- Hangs under a robot, turns without end about an upright axis and holds a 1 kg camera ball that tilts in it.
- Datum: the pan axis; Z = 0 at the top of the robot's floor.
- Above: a fixed collar, bore 120, open below from Z -6 to its edge at Z -39.
- Pan shaft: flange 46 across, face at Z -7, with a 19.96 mm pilot 2 mm long and four M4 threads on a 36 mm circle.
- Ball: 124 mm, centre at Z -81, fitted from below. Its two fixed side discs end in flat faces at Y ±55, each with M4 threads at X ±15, Z -81. The disc at +Y gives 0.5 mm inward to enter the fork, and its screws draw it out again.
- A lead duct over the ball fills up to 54.2 mm radius and Z -11.3, and plugs up into the shaft.
- The ball looks toward +X, from 25° up to straight down.
- Splashing water and dust. 100 a year.

Most of the yoke is round, so it is turned from 6061 as a cup, and only the fork is milled. The neck is 118 mm across and runs in the collar with 1 mm all round. Below the collar it steps out to 138 mm, 1 mm under the collar's edge, which shields the gap.

The cup's 109 mm bore clears the duct by 0.3 mm. Its 4 mm roof has a 20 mm hole for the shaft's pilot and four countersunk holes, so no screw head stands toward the ball.

The fork's inner faces are 110 mm apart, to fit the discs. Flats at Y ±66 leave arms 11 mm thick and give the M4 screws a square seat. Behind the ball the room has a radius of 63.5 mm, 1.5 mm more than the ball. The front is open 88 mm wide up to Z -43, so the middle of the view stays free at 25° up.

CAD program (OpenSCAD, mm):

```openscad
// Pan yoke. A cup that turns in the collar; its ring forks round the ball and is open toward +x.

$fn = 96;
ROUND_FN = 192;
eps = 0.01;

COLLAR_D = 126;
RING_D = 138;
RING_TOP = -40;
RING_END = -94;
RING_FLAT = 66;
FORK_HALF = 55;
YOKE_TOP = -7;
YOKE_T = 4;
CUP_R = 54.5;
ROOF_FLARE = 2;
BALL_R = 62;
BALL_Z = -81;
PAN_FLANGE_PCD = 36;
DISC_SCREW = 15;
CLEAR = 4.5;  // M4

FORK_ROOF = RING_TOP - 3;
roof = YOKE_TOP - YOKE_T;

module drill(d, depth) {
    translate([0, 0, -eps])
        cylinder(d = d, h = depth + 2 * eps);
}

// A clearance hole for an ISO 10642 countersunk screw.
module sink(d, depth) {
    head_r = 1.12 * d + 0.1;
    head_h = 0.62 * d + 0.1;
    flare = (head_r - d / 2) / head_h;

    drill(CLEAR, depth);
    translate([0, 0, -eps])
        cylinder(r1 = head_r + eps * flare, r2 = d / 2, h = head_h + eps);
}

module yoke_blank() {
    r = RING_D / 2;
    neck = COLLAR_D / 2 - 4;

    rotate_extrude($fn = ROUND_FN)
        polygon([
            [10, YOKE_TOP],
            [neck - 0.5, YOKE_TOP], [neck, YOKE_TOP - 0.5],
            [neck, RING_TOP],
            [r - 2, RING_TOP], [r, RING_TOP - 2],
            [r, RING_END + 1.5], [r - 1.5, RING_END],
            [CUP_R, RING_END],
            [CUP_R, roof],
            [10 + ROOF_FLARE, roof], [10, roof + ROOF_FLARE]
        ]);
}

module room() {
    offset(r = 9) offset(delta = -9)
        intersection() {
            circle(BALL_R + 1.5, $fn = ROUND_FN);
            square([RING_D, 2 * FORK_HALF], center = true);
        }
    translate([0, -44])
        square([RING_D, 88]);
}

difference() {
    yoke_blank();

    translate([0, 0, RING_END - eps])
        linear_extrude(FORK_ROOF - RING_END + eps)
            room();

    for (j = [-1, 1])
        translate([-RING_D / 2, j * (RING_FLAT + 5) - 5, RING_END - eps])
            cube([RING_D, 10, RING_TOP - RING_END + 2 * eps]);

    for (a = [45 : 90 : 315])
        rotate([0, 0, a])
            translate([PAN_FLANGE_PCD / 2, 0, roof])
                sink(4, YOKE_T);

    for (i = [-1, 1], j = [-1, 1])
        translate([i * DISC_SCREW, j * RING_FLAT, BALL_Z])
            rotate([j * 90, 0, 0])
                drill(CLEAR, RING_FLAT - FORK_HALF);
}
```
